Design the link between a camera gimbal's damped base and its roll motor. Zero is the centre of the base's underside; x right, y to the tail, z up.

- Base: four M3 threads on an 18 mm circle at 45°, with a 9 mm bore.
- Roll motor: 28 mm across. Its rear face lies at y = 46.5, its axis along y at x = 3, z = −82.5. Four M2.5 on a 19 mm circle at 45°.
- A 6 mm stop pin with an M3 thread stands beside the motor, 19 mm below its axis.
- Circuit board behind, centred at x = 0, z = −47: M3 holes 34 × 42 mm apart.
- Video switch, 15 × 9 × 46 mm, taped on in front near x = −24, z = −52.
- At z = −13 to −15 it passes an opening from x = −15 to 15, open towards the nose and closed at y = 56.5. It sways by 1.5 mm.
- It carries 0.31 kg centred at y = −22, and may tilt 0.1° per g.
- 150 a year.

Tilt decides this piece, not strength. The load stands 71 mm ahead of the upright, so it bends it with 0.31 × 9.81 × 71 = 216 N mm per g.

One strip, bent once, reaches from base to motor without a joint that could work loose. In 6 mm 5052, 24 mm wide, the upright and the top together tilt (216 × 80 + 140 × 50) / (70,000 × 432) = 0.0008 rad, or 0.05°. A 4 mm strip would tilt 0.16°. The width leaves 3 mm a side in the opening, twice the sway.

The inside bend radius is 9 mm, which suits plate this thick. Both ends widen to 28 mm discs for base and motor, and a lug below the motor takes the stop pin.

Two 8 mm bars and an upright form a wing: tapped M3 holes in it hold the board behind, and the switch is taped to its front. The blank is laser-cut. Screw holes are drilled after the bend, so that bending errors don't shift the motor's axis.

The part in build123d (millimetres):

```python
"""Gimbal hanger. From under the base, back and down to the roll motor; its wing carries the gimbal board and the video switch.

Drawn where it stands in the aircraft: the centre of the base's underside is (0, -122.5, 144) here.
"""

import math
from build123d import *

SIDES = (1, -1)
M2 = 2
M25 = 2.5
M3 = 3
M4 = 4
CLEAR = {M2: 2.4, M25: 2.9, M3: 3.2, M4: 4.5}
ARM_Z = 142
GAP = 22  # between the airframe's two plates
TOP_T = 2
CEILING_Z = ARM_Z + GAP / 2
ROOF_Z = CEILING_Z + TOP_T
NOSE_T = 2
DAMPER_YS = (-98, -147)
DAMPER_GAP = 9
GIMBAL_Y = sum(DAMPER_YS) / 2
SPIDER_Z = ROOF_Z - DAMPER_GAP - NOSE_T
DRUM_D = 28
DRUM_BORE = 9
DRUM_BOLTS = 18
LINK_T = 6
LINK_BEND = 9
AXES_Z = 61.5
ROLL_X, ROLL_Z = 3, AXES_Z  # the roll axis passes through the centre of what it carries
STOP_RADIUS = 19
STOP_LUG = 10
GM_D = 28
GM_L = 23
GM_BASE_HOLES = 19
ROLL_ARM_Y = -105
POST_Y = ROLL_ARM_Y + LINK_T + GM_L  # the hanger's front face
HANGER_NECK, HANGER_WING, WING_BAR = 24, (-30, 21), 8  # the wing is two bars and an upright: from and to
GB_Z = 97
GB_HOLES = (34, 42)
HANGER_LINE = [(GIMBAL_Y - DRUM_D / 2, SPIDER_Z - LINK_T / 2), (POST_Y + LINK_T / 2, SPIDER_Z - LINK_T / 2), (POST_Y + LINK_T / 2, ROLL_Z)]


def polar(radius, degrees):
    return radius * math.cos(math.radians(degrees)), radius * math.sin(math.radians(degrees))


def cross(diameter):
    """Four places on a circle, at 45 degrees to the axes."""
    return [polar(diameter / 2, 45 + 90 * k) for k in range(4)]


GB_BOLTS = [(x * GB_HOLES[0] / 2, y * GB_HOLES[1] / 2) for x in SIDES for y in SIDES]


def bent_section(line, thickness, radius):
    """The section of a bent strip along its middle line."""
    with BuildSketch(mode=Mode.PRIVATE) as section:
        with BuildLine():
            FilletPolyline(*line, radius=radius + thickness / 2)
        trace(line_width=thickness)
    return section.sketch_local.clean()


left, right = HANGER_WING
section = Plane.YZ * bent_section([(GIMBAL_Y, HANGER_LINE[0][1]), *HANGER_LINE[1:]], LINK_T, LINK_BEND)
with BuildPart() as hanger:
    extrude(section, amount=HANGER_NECK / 2, both=True)
    with BuildSketch(Plane.XY.offset(SPIDER_Z)):
        with Locations((0, GIMBAL_Y)):
            Circle(DRUM_D / 2)
    extrude(amount=-LINK_T)
    with Locations((0, GIMBAL_Y, SPIDER_Z)):
        Hole(DRUM_BORE / 2, LINK_T)
        with Locations(*cross(DRUM_BOLTS)):
            Hole(CLEAR[M3] / 2, LINK_T)
    back = Plane.XZ.offset(-POST_Y - LINK_T)
    with BuildSketch(back):
        with Locations(((left + right) / 2, GB_Z)), GridLocations(0, GB_HOLES[1], 1, 2):
            SlotOverall(right - left, WING_BAR)
        with Locations((left + WING_BAR / 2, GB_Z)):
            Rectangle(WING_BAR, GB_HOLES[1])
        with Locations((ROLL_X, ROLL_Z)):
            Circle(GM_D / 2)
            SlotCenterPoint((0, -STOP_RADIUS / 2), (0, -STOP_RADIUS), STOP_LUG)
    extrude(amount=LINK_T)
    with BuildSketch(back):
        with Locations((0, GB_Z)), Locations(*GB_BOLTS):
            Circle(M3 / 2)
        with Locations((ROLL_X, ROLL_Z)):
            Circle(3.5)
            with Locations((0, -STOP_RADIUS)):
                Circle(CLEAR[M3] / 2)
            with Locations(*cross(GM_BASE_HOLES)):
                Circle(CLEAR[M25] / 2)
    extrude(amount=LINK_T, mode=Mode.SUBTRACT)

result = hanger.part
```
